Please design the seal between a robot's forearm and a screwed-on lid. It keeps coolant drips, oil mist and fine chips away from two motors.

Datum is the window's centre. The window in the forearm is 276 × 92 mm, cast with square corners; draft brings its ends in by 1.2 mm there. The lid is a flat aluminium sheet, 3 mm thick and 300 × 122 mm, with corners of 16 mm. Eight M4 screws hold it at ±45 and ±135 mm along, ±54 mm across. The sheet can't resist much: a stiff seal would bow it open between the screws. The forearm's face is machined flat.

There is no pressure difference, and the temperature is 10 to 40 °C. The lid comes off for service now and then, and a new seal may be fitted each time. 1,500 robots a year, one each, plus spares.

The plan shape follows the lid outside and the window inside, which leaves a frame 15 mm wide along the sides and 12 at the ends. The 4.5 mm screw holes fall within it. Its inner corners are rounded to 14 mm, so about 5 mm of sponge hangs over each square corner of the window; 13 mm of seat is left outside that. What remains to choose is how hard it pushes back.

Solid rubber squeezed by a third would press with more than 1 MPa. Over the frame's 11,200 mm² that is over 11 kN, and the thin lid would bow. Closed-cell nitrile sponge gives about 0.08 MPa, or 0.9 kN shared by eight screws. Closed cells keep liquid from soaking through, and nitrile stands oil.

At 2 mm thick, screwed down to 1.3, it has 0.7 mm of squeeze to follow the lid's remaining bow. Nothing stops the lid there, so each M4 screw gets one turn, 0.7 mm, after its head and the lid touch, and thread locker holds it. The usual torque would crush the sponge at the screws and bow the lid. It takes a set in time, so it is renewed when the lid comes off.

A steel-rule die cuts outline, window and holes in one stroke.

The model, in CadQuery:

```python
"""Forearm gasket, where it lies on the robot: the origin is the wrist's centre, and the window's centre is at x -338, y 133, z 0. Along is x, across is z, and the thickness goes toward +y."""

import cadquery as cq


def grid(us, vs):
    return [(u, v) for u in us for v in vs]


CLEARANCE = {3: 3.4, 4: 4.5, 5: 5.5, 6: 6.6, 8: 9, 10: 11, 12: 13.5, 14: 15.5, 16: 17.5}
FOREARM_COVER_Y, FOREARM_WINDOW = 133, (-476, -200, -46, 46, 14)
FOREARM_COVER_OUTLINE = (-488, -188, -61, 61, 16)
GASKET_THICK = 2  # closed-cell nitrile sponge, ASTM D1056 2B2: soft enough that the covers lie flat between their screws
FOREARM_COVER_SCREW_POINTS = grid((-473, -383, -293, -203), (-54, 54))
FOREARM_COVER_SCREW_SIZE = 4


def cover_face():
    return cq.Workplane("XZ", origin=(0, FOREARM_COVER_Y, 0))


def prism(outline, height):
    u0, u1, v0, v1, radius = outline
    return (
        cover_face()
        .center((u0 + u1) / 2, (v0 + v1) / 2)
        .rect(u1 - u0, v1 - v0)
        .extrude(-height)  # the XZ plane looks along -y
        .edges("|Y")
        .fillet(radius)
    )


screw_holes = (
    cover_face()
    .pushPoints(FOREARM_COVER_SCREW_POINTS)
    .circle(CLEARANCE[FOREARM_COVER_SCREW_SIZE] / 2)
    .extrude(-GASKET_THICK)
)

gasket = (
    prism(FOREARM_COVER_OUTLINE, GASKET_THICK)
    .cut(prism(FOREARM_WINDOW, GASKET_THICK))
    .cut(screw_holes)
)

result = gasket
```
